Front half of a robot's shin, between a turning hip and a tilting ankle. Datum (mm): hip axis x 0, y 0; y rearwards, z above the desk.

Ankle servo: 12.2 wide, y −9.8 to 12.7, z 10.6 to 33.4. An 8 mm journal enters at z 16.5 from a plate at y −18.3. Hip hub: flange 13 wide, y −7 to 14, z 52.9 to 55.1, neck above 8 wide. Rear half: meets at y 0; two 1.7 mm screws at x ±3.7, z 41.5, into bosses ending at y 3. Knee cover there: 15 × 8, back y −17.7, hooks (outer faces z 38.1, 44.9) catching at y −9.2. Servo lead: 2.4 wide, leaves upward at y −13.

It tilts ±30° over a floor at z 6, beside a wall 14.5 away at the floor and 16.7 at its top, z 24.5. Torso from z 58.2. Loads: 67 N pull, 50 N push, 0.15 N m. 200,000 a year.

This half is an ABS moulding with 1.5 mm walls, 19.6 mm wide below its raised knee.

Its lower edges have 4 mm radii. At 30° of tilt the rounded edge passes about 0.3 mm above the shoe's floor; a square corner would strike it.

The top plate, 1.3 mm thick, covers both halves, so a push from the torso lands on one piece. Its slot is open to the rear, and the leg slides onto the hip hub from the front. Ledges above the hub's flange carry the leg when it hangs or is pulled.

Ribs locate the servo, and an 8.4 mm bore takes the journal. Two 6 mm tubes carry the screw heads' seats past the servo's top to the joint at y 3. The heads enter through the knee recess, where the cover hides them.

A fork wedges the servo lead, so hip motion does not tug at the servo, and the edge above it is flared for the bend.

The part in CadQuery (millimetres):

```python
"""Leg front."""

import math
import cadquery as cq

WALL, RIB = 1.5, 1.1
DRAFT = 0.6  # degrees, on ribs, bosses and flat sides
PLAY, FIT, SEAT, LEAD_IN = 0.2, 0.1, 0.05, 0.3  # running and slip clearance a side, gap in a bonded or drawn-up seat, entry chamfer
BARB = 0.6
ANKLE_Z = 16.5
CLEAR = {2: 2.3, 1.7: 2.0}
WELL, BOSS = {2: 4.5, 1.7: 3.8}, {2: 4.1, 1.7: 3.6}
WEB = 1.2  # under a screw's head
SERVO_ENDS, SERVO_WIDTH, SERVO_FACE = (-5.9, 16.9), 12.2, 4.2
JOURNAL_D, JOURNAL_LENGTH, ANKLE_SERVO_Y = 8, 3.6, -14
LEG_HALF_X, LEG_HALF_Y, LEG_BOTTOM, LEG_TOP, LEG_SEAM, LEG_CORNER, LEG_HEEL = 9.8, 18, 8.7, 57.9, 56.6, 5, 4
KNEE_Z, BAND_HALF, BAND_RISE = 41.5, 3.5, 1
KNEE_ROWS = [(-11, 10.3, 6.8), (-17.6, 10.1, 6.6), (-21, 9, 4.9)]  # y, half width, half height
KNEE_PLAN, KNEE_PAD, KNEE_SEAT = (-12, 10.7, 8.1), (7.5, 4), -17.7
LEG_SCREWS, LEG_JOINT_Y = (-3.7, 3.7), 3
LEG_RIBS, HUB_NECK, HUB_FLANGE, HUB_UNDER, LEAD_RADIUS, LEAD_SLOT = (15, 29), 8, (13, -7, 14), 52.9, 13, 3.2
LEAD_GRIP = 2.4
LEAD_FLARE = 0.6
HUB_OVER = 55.1
KNEE_HOOK, KNEE_CATCH = (2, 1.2, 3.4), -9.2  # width, thickness and outer face of a hook
BIG = 300
SIDES = (1, -1)
SLOPE = math.tan(math.radians(DRAFT))


def post(tip, root, d, draft=DRAFT):
    """A round boss or core pin, d across at its tip and wider toward its root."""
    tip = cq.Vector(*tip)
    way = cq.Vector(*root) - tip
    if not draft:
        return cq.Solid.makeCylinder(d / 2, way.Length, tip, way)
    return cq.Solid.makeCone(d / 2, d / 2 + way.Length * math.tan(math.radians(draft)), way.Length, tip, way)


def rib(tip, root, xs, zs):
    """A rib or pocket along Y; xs and zs are its spans at the tip."""
    more = 2 * abs(root - tip) * SLOPE
    plane = cq.Plane(origin=(sum(xs) / 2, root, sum(zs) / 2), xDir=(1, 0, 0), normal=(0, tip - root, 0))
    return (
        cq.Workplane(plane)
        .rect(abs(xs[1] - xs[0]) + more, abs(zs[1] - zs[0]) + more)
        .extrude(abs(root - tip), taper=DRAFT)
    )


def about(middle, size):
    return middle - size / 2, middle + size / 2


def quarter(a, b, full, count):
    """Evenly spaced points from (a, 0) to (0, b). Fullness 2 is an ellipse, 8 nearly square."""
    angles = [k * math.pi / 600 for k in range(300)]
    fine = [(a * math.cos(t) ** (2 / full), b * math.sin(t) ** (2 / full)) for t in angles] + [(0, b)]
    run = [0]
    for p, q in zip(fine, fine[1:]):
        run.append(run[-1] + math.dist(p, q))
    points, i = [], 0
    for k in range(count):
        s = run[-1] * k / count
        while run[i + 1] <= s:
            i += 1
        t = (s - run[i]) / (run[i + 1] - run[i])
        points.append(tuple(p + (q - p) * t for p, q in zip(fine[i], fine[i + 1])))
    return points + [(0, b)]


def oval(a, b, full, count, start=0):
    """A closed outline from four quarters, anticlockwise, count points in each."""
    q = quarter(a, b, full, count)
    there, back = q[:-1], q[:0:-1]
    points = [*there, *((-u, v) for u, v in back), *((-u, -v) for u, v in there), *((u, -v) for u, v in back)]
    return points[start:] + points[:start]


def ring(points):
    edge = cq.Edge.makeSpline([cq.Vector(*p) for p in points], periodic=True, parameters=list(range(len(points) + 1)))
    return cq.Wire.assembleEdges([edge])


def ruled(*loops):
    return cq.Workplane(obj=cq.Solid.makeLoft([ring(loop) for loop in loops], True))


def leg_plan(grow):
    """The front half of the leg's section."""
    x, y = LEG_HALF_X + grow, LEG_HALF_Y + grow
    return (
        cq.Sketch()
        .polygon([(-x, 0), (y * SLOPE - x, -y), (x - y * SLOPE, -y), (x, 0), (-x, 0)])
        .vertices("<Y")
        .fillet(LEG_CORNER + grow)
    )


def leg_level(z):
    """All above a plane that rises toward the back by the draft of the leg's top plate."""
    return (
        cq.Workplane("XY")
        .box(2 * BIG, 2 * BIG, BIG, centered=(True, True, False))
        .rotate((0, 0, 0), (1, 0, 0), DRAFT)
        .translate((0, 0, z))
    )


def leg_body(side, grow=0.0):
    """Half of the leg's outside: side -1 is the front."""
    x, y, bottom = LEG_HALF_X + grow, LEG_HALF_Y + grow, LEG_BOTTOM - grow
    return (
        rib(side * y, 0, (y * SLOPE - x, x - y * SLOPE), (bottom + y * SLOPE, LEG_TOP + 5))
        .faces(">Y" if side > 0 else "<Y")
        .edges("|Z")
        .fillet(LEG_CORNER + grow)
        .faces("<Z")
        .edges()
        .filter(lambda e: abs(e.Center().y) > 1)
        .fillet(LEG_HEEL + grow)
    )


def leg_band():
    levels = [(-BAND_HALF - 0.2, -0.25), (0.8 - BAND_HALF, BAND_RISE), (BAND_HALF - 0.8, BAND_RISE), (BAND_HALF + 0.2, -0.25)]
    plans = [leg_plan(grow).moved(cq.Location(cq.Vector(0, 0, KNEE_Z + z))) for z, grow in levels]
    return cq.Workplane("XY").placeSketch(*plans).loft(ruled=True)


def knee_round():
    y, wide, deep = KNEE_PLAN
    return ruled(*([(u, y + v, KNEE_Z + z) for u, v in oval(wide, deep, 2.8, 6, 6)] for z in (-10, 10)))


def knee_oval(y, wide, high, full):
    return [(u, y, KNEE_Z + v) for u, v in oval(wide, high, full, 7, 21)]


def servo_nest():
    """Ribs of the front leg half round the ankle servo and the hip hub."""
    root, edge, flank, top = -LEG_HALF_Y, -PLAY, SERVO_WIDTH / 2, ANKLE_Z + SERVO_ENDS[1]
    stop = ANKLE_SERVO_Y + SERVO_FACE - FIT
    gap = SEAT + abs(HUB_FLANGE[1]) * SLOPE  # the ribs' draft closes on the ends of the hip hub's flange
    ribs = [rib(stop, root, (-LEG_HALF_X, LEG_HALF_X), about(LEG_RIBS[1], RIB + 0.3))]
    for s in SIDES:
        ribs += [rib(edge, root, (s * (flank + 0.18), s * LEG_HALF_X), about(z, RIB)) for z in LEG_RIBS]
        ribs += [rib(edge, root, (s * 3.5, s * LEG_HALF_X), (z, z + RIB)) for z in (top + 0.18, HUB_UNDER - gap - RIB)]  # over the servo, under the flange
        ribs.append(rib(edge, root, (s * (HUB_NECK / 2 + PLAY + FIT), s * LEG_HALF_X), (HUB_OVER + gap, LEG_TOP)))  # the leg hangs by this ledge
    return ribs


def ankle_bore():
    """A cored hole with a lead-in."""
    d, mouth = JOURNAL_D + 2 * PLAY, -LEG_HALF_Y
    pin = post((0, mouth + JOURNAL_LENGTH, ANKLE_Z), (0, mouth, ANKLE_Z), d, 0)
    lead_in = post((0, mouth + LEAD_IN + SEAT, ANKLE_Z), (0, mouth - SEAT, ANKLE_Z), d - 2 * SEAT, 45)
    return cq.Workplane(obj=pin).union(lead_in)


def hub_slot():
    """The slot in the leg's top plate for the hip hub, and its narrow end for the ankle lead."""
    half, far = HUB_NECK / 2 + FIT, 2 * LEG_HALF_Y
    neck = (
        cq.Workplane("XY", origin=(0, 0, LEG_SEAM - 1))
        .moveTo(-half, 0)
        .threePointArc((0, -half), (half, 0))
        .lineTo(half + far * SLOPE, far)
        .lineTo(-half - far * SLOPE, far)
        .close()
        .extrude(4)
    )
    lead = (
        cq.Workplane("XY", origin=(0, -LEAD_RADIUS / 2, LEG_SEAM - 1))
        .slot2D(LEAD_RADIUS + LEAD_SLOT, LEAD_SLOT, 90)
        .extrude(4)
    )
    low, high = -0.1, LEAD_FLARE + 0.2  # the lead bends over a flared edge
    flare = (
        cq.Workplane("XY", origin=(0, -LEAD_RADIUS / 2, LEG_TOP - LEAD_FLARE + low))
        .slot2D(LEAD_RADIUS + LEAD_SLOT + 2 * low, LEAD_SLOT + 2 * low, 90)
        .workplane(offset=high - low)
        .slot2D(LEAD_RADIUS + LEAD_SLOT + 2 * high, LEAD_SLOT + 2 * high, 90)
        .loft(ruled=True)
    )
    return neck.union(lead).union(flare)


def knee_slots():
    wide, thick, face = KNEE_HOOK
    return [rib(KNEE_SEAT - 1, LEG_JOINT_Y + 1, about(0, wide + 2 * FIT), (KNEE_Z + s * (face - thick - BARB - FIT), KNEE_Z + s * (face + 0.02))) for s in SIDES]


room = leg_body(-1, -WALL).cut(leg_level(LEG_SEAM))
for part in servo_nest():
    room = room.cut(part)
for s in SIDES:  # fork in which the ankle lead is wedged
    room = room.cut(rib(2 - LEAD_RADIUS, -LEG_HALF_Y, (s * (LEAD_GRIP / 2 + 0.02), s * HUB_NECK / 2), (HUB_UNDER - WEB - SEAT, HUB_UNDER - SEAT)))

knee = ruled(*(knee_oval(*row, 2.2) for row in KNEE_ROWS)).intersect(knee_round())
leg = (
    leg_body(-1)
    .union(leg_body(1).intersect(leg_level(LEG_SEAM)))
    .union(leg_band())
    .cut(leg_level(LEG_TOP))
    .union(knee)
    .cut(room)
)
for x in LEG_SCREWS:
    leg = leg.union(post((x, LEG_JOINT_Y + 0.8, KNEE_Z), (x, KNEE_SEAT + 0.7, KNEE_Z), WELL[1.7] + 2 * RIB))
leg = leg.union(rib(LEG_JOINT_Y - 1, KNEE_SEAT + 0.7, LEG_SCREWS, about(KNEE_Z, 2)))
for s in SIDES:  # ledges for the knee pad
    leg = leg.union(rib(KNEE_CATCH, KNEE_SEAT + 0.7, about(0, 3), about(KNEE_Z + s * (KNEE_HOOK[2] + 0.6), WALL)))
leg = leg.cut(ruled(*(knee_oval(y, KNEE_PAD[0] + more, KNEE_PAD[1] + more, 4) for y, more in ((KNEE_SEAT, FIT), (KNEE_SEAT - 4, PLAY)))))
for x in LEG_SCREWS:
    seat = LEG_JOINT_Y - WEB
    leg = (
        leg.cut(post((x, seat, KNEE_Z), (x, KNEE_SEAT - 1, KNEE_Z), WELL[1.7]))
        .cut(post((x, seat + WEB + 1, KNEE_Z), (x, seat, KNEE_Z), CLEAR[1.7], 0))
        .cut(post((x, LEG_JOINT_Y, KNEE_Z), (x, LEG_JOINT_Y + 1, KNEE_Z), BOSS[1.7] + 0.1, 10))
    )
for part in (ankle_bore(), hub_slot(), *knee_slots()):
    leg = leg.cut(part)

result = leg
```
